This is the floor of a six-armed drone's hub, and nearly everything bolts to it. Positions are from its centre, with arms every 60 degrees from +x.
- Six hinge bases stand on it, each with M3 screws at radii 140 and 170 mm, 12 mm either side of the arm's line.
- Each arm pulls or pushes with 214 N in the plane of the plate.
- Two leg fittings below: M3 at x = ±88.5 and ±118.5, y = ±13. In a hard landing each leg pushes up with 130 N, 126 mm outward of its fitting; a separate stiffener shares that moment.
- M3 patterns: hatch spacers 80 x 140, battery rods 100 x 160 (55 N hanging in all), power board 30.5 x 30.5.
- A 20.9 x 10.3 mm battery connector passes through the centre.
- Six side walls, midway between the arms and 145 mm out, have tabs 7.5 x 1.5 mm on a 90 mm pitch.
- Folded arms sweep past, so it may reach 176.5 mm at most along each arm.
- Low mass matters. 300 a year.

The arms load this plate in its own plane, so a thin sheet will do. I use 2 mm phenolic laminate, routed, since 300 a year doesn't justify a press tool.

The outline is a hexagon, 297 mm across flats, with a 42 mm wide ear at each arm. The ears end at 176 mm, just short of the folded arms. At the front hinge screws the net width is 42 - 6.4 = 35.6 mm, so 214 N gives only 214 / (35.6 x 2) = 3 MPa. The legs and the battery also bend the plate, and that is to be tested in a hard landing.

That leaves material to remove. Four tapered windows lie between the arms, and four rectangular ones along the y axis, all with 8 mm corners. Strips remain where the spacer, rod and board screws sit. The central port is 26 x 18 mm, for the connector.

The wall slots are 11 x 1.7 mm. Their ends are round, so they are longer than the square tabs that they take.

The model, in CadQuery:

```python
"""Lower plate."""

import math
import cadquery as cq

M3_CLEAR = 3.2
LEG_X = 103.5
FOOT_HOLES = (30, 26)
ARMS = 6
ARM_ANGLES = [i * 360 / ARMS for i in range(ARMS)]
WALL_ANGLES = [a + 180 / ARMS for a in ARM_ANGLES]
PLATE_T = 2
HUB_APOTHEM, CORNER_REACH, CORNER_W, CORNER_R = 148.5, 176, 42, 3
WALL_APOTHEM = 145
TAB_PITCH = 90
TAB_SLOT = (11, 1.7)
POSTS = (80, 140)
BAY, BAY_R, BAY_FILLET = (26, 88, 68), 96, 8  # inner width, outer width, depth of the lightening windows
END_BAY, END_BAY_Y = (80, 40), 113
MID_BAY, MID_BAY_Y = (56, 48), 57
INLET_PORT = (26, 18)
RODS = (100, 160)
PIVOT_R = 187
BASE_SCREW_X = (-17, -47)
BASE_SCREW_Y = 12
BOARD_HOLES = 30.5  # standard 30.5 mm board pattern


def turned(point, angle):
    """A point of a plane, turned about the origin."""
    c, s = math.cos(math.radians(angle)), math.sin(math.radians(angle))
    return point[0] * c - point[1] * s, point[0] * s + point[1] * c


def corners(pitch):
    return [(i * pitch[0] / 2, j * pitch[1] / 2) for i in (-1, 1) for j in (-1, 1)]


BASE_SCREWS = [(x, s * BASE_SCREW_Y) for x in BASE_SCREW_X for s in (-1, 1)]
LEG_ANGLES = (0, 180)
HUB_SCREWS = [turned((PIVOT_R + x, y), a) for a in ARM_ANGLES for x, y in BASE_SCREWS]
LEG_SCREWS = [turned((LEG_X + x, y), a) for a in LEG_ANGLES for x, y in corners(FOOT_HOLES)]
BOARD_SCREWS = corners((BOARD_HOLES, BOARD_HOLES))


def hub_outline():
    """The hexagon with its six hinge corners, their screw holes and the slots for the walls."""
    hinge_corners = (
        cq.Workplane("XY")
        .polarArray(CORNER_REACH - CORNER_W / 2, 0, 360, ARMS)
        .rect(CORNER_W, CORNER_W)
        .extrude(PLATE_T)
    )
    outline = (
        cq.Workplane("XY")
        .polygon(ARMS, 2 * HUB_APOTHEM / math.cos(math.pi / ARMS))
        .extrude(PLATE_T)
        .union(hinge_corners)
        .edges("|Z")
        .fillet(CORNER_R)
        .faces(">Z")
        .workplane(origin=(0, 0, PLATE_T))
        .pushPoints(HUB_SCREWS)
        .hole(M3_CLEAR)
    )
    slots = (
        cq.Workplane("XY")
        .pushPoints([(WALL_APOTHEM, -TAB_PITCH / 2), (WALL_APOTHEM, TAB_PITCH / 2)])
        .slot2D(*TAB_SLOT, angle=90)
        .extrude(PLATE_T)
    )
    for a in WALL_ANGLES:
        outline = outline.cut(slots.rotate((0, 0, 0), (0, 0, 1), a))
    return outline


def window(size, radius):
    return cq.Workplane("XY").rect(*size).extrude(PLATE_T).edges("|Z").fillet(radius)


inner, outer, depth = BAY
bay = (
    cq.Workplane("XY")
    .polyline([(-depth / 2, -inner / 2), (depth / 2, -outer / 2), (depth / 2, outer / 2), (-depth / 2, inner / 2)])
    .close()
    .extrude(PLATE_T)
    .edges("|Z")
    .fillet(BAY_FILLET)
    .translate((BAY_R, 0, 0))
)
end_bay = window(END_BAY, BAY_FILLET)
mid_bay = window(MID_BAY, BAY_FILLET)

plate = (
    hub_outline()
    .faces(">Z")
    .workplane(origin=(0, 0, PLATE_T))
    .pushPoints(LEG_SCREWS + BOARD_SCREWS + corners(POSTS) + corners(RODS))
    .hole(M3_CLEAR)
)
for a in WALL_ANGLES:
    if a % 90:
        plate = plate.cut(bay.rotate((0, 0, 0), (0, 0, 1), a))
for side in (-1, 1):
    plate = plate.cut(end_bay.translate((0, side * END_BAY_Y, 0)))
    plate = plate.cut(mid_bay.translate((0, side * MID_BAY_Y, 0)))
plate = plate.cut(window(INLET_PORT, BAY_FILLET / 2))

result = plate
```
